Five cables leave a robot's electronics bay for its moving picker. A clamp holds them where they leave, and this piece carries the clamp. One a year.

Datum: a point on the slot's centre line on top of a 20 mm wide profile that runs left to right.

- The slot takes M5 nuts.
- The clamp's underside must be 46 mm up, just above the lid that the cables pass over. The clamp is 64 mm long and 18 mm wide, with M5 holes 25 mm left and right of the datum.
- The cables, 4 to 6 mm thick, run front to back and are pressed directly onto this piece, within 17 mm left and right.
- The lid begins 17 mm behind the datum.
- A snagged cable pulls forward with 50 N.
- Dew and dust; the cables must not chafe.

The stand is a small bridge, 46 mm high, with the clamp's own footprint of 64 x 18 mm. It is printed in PA12 powder: one piece needs no tool, and nylon is kinder to cable sheaths than cut metal.

Two long M5 screws pass from the clamp through 5.5 mm holes in the legs to nuts in the slot. They hold clamp, stand and cables together, so the stand needs no fastening of its own. The top is flat, because the clamp presses the cables onto it. Its rim is rounded to a radius of 2 mm, because the cables would chafe on square front and back edges as the picker moves them. That leaves 14 mm of flat along each cable.

An arch 38 mm wide and 38 mm high takes out the middle. It leaves an 8 mm deck under the cables and two legs 13 mm wide, with at least 3 mm of nylon round each screw.

A forward pull of 50 N at the top gives 50 × 46 = 2,300 N mm at the foot. The two legs have a section modulus of about 1,330 mm³, so the stress is 1.7 MPa. The stand reaches 9 mm back from the slot's line, 8 mm clear of the lid.

CAD program (CadQuery, mm):

```python
"""Loom stand. Stands on the front beam, and carries the loom clamp above the case's lid."""

import cadquery as cq

M5_HOLE = 5.5
BAR, HALF = 20, 10
MID_Z = 646
BEAM_TOP = MID_Z + HALF + BAR
LOOM_Z = 722
CLAMP_SCREWS = 50
SIDES = {-1: "near", 1: "far"}

height = LOOM_Z - BEAM_TOP
window = cq.Workplane().box(CLAMP_SCREWS - 12, BAR, 2 * (height - 8)).edges("|Y").fillet(6)

result = (
    cq.Workplane()
    .box(CLAMP_SCREWS + 14, BAR - 2, height, centered=(True, True, False))
    .edges("|Z")
    .fillet(3)
    .faces(">Z")
    .edges()
    .fillet(2)  # the cables cross this rim, and must not chafe
    .cut(window)
    .faces(">Z")
    .workplane(origin=(0, 0, height))
    .pushPoints([(s * CLAMP_SCREWS / 2, 0) for s in SIDES])
    .hole(M5_HOLE)
)
```
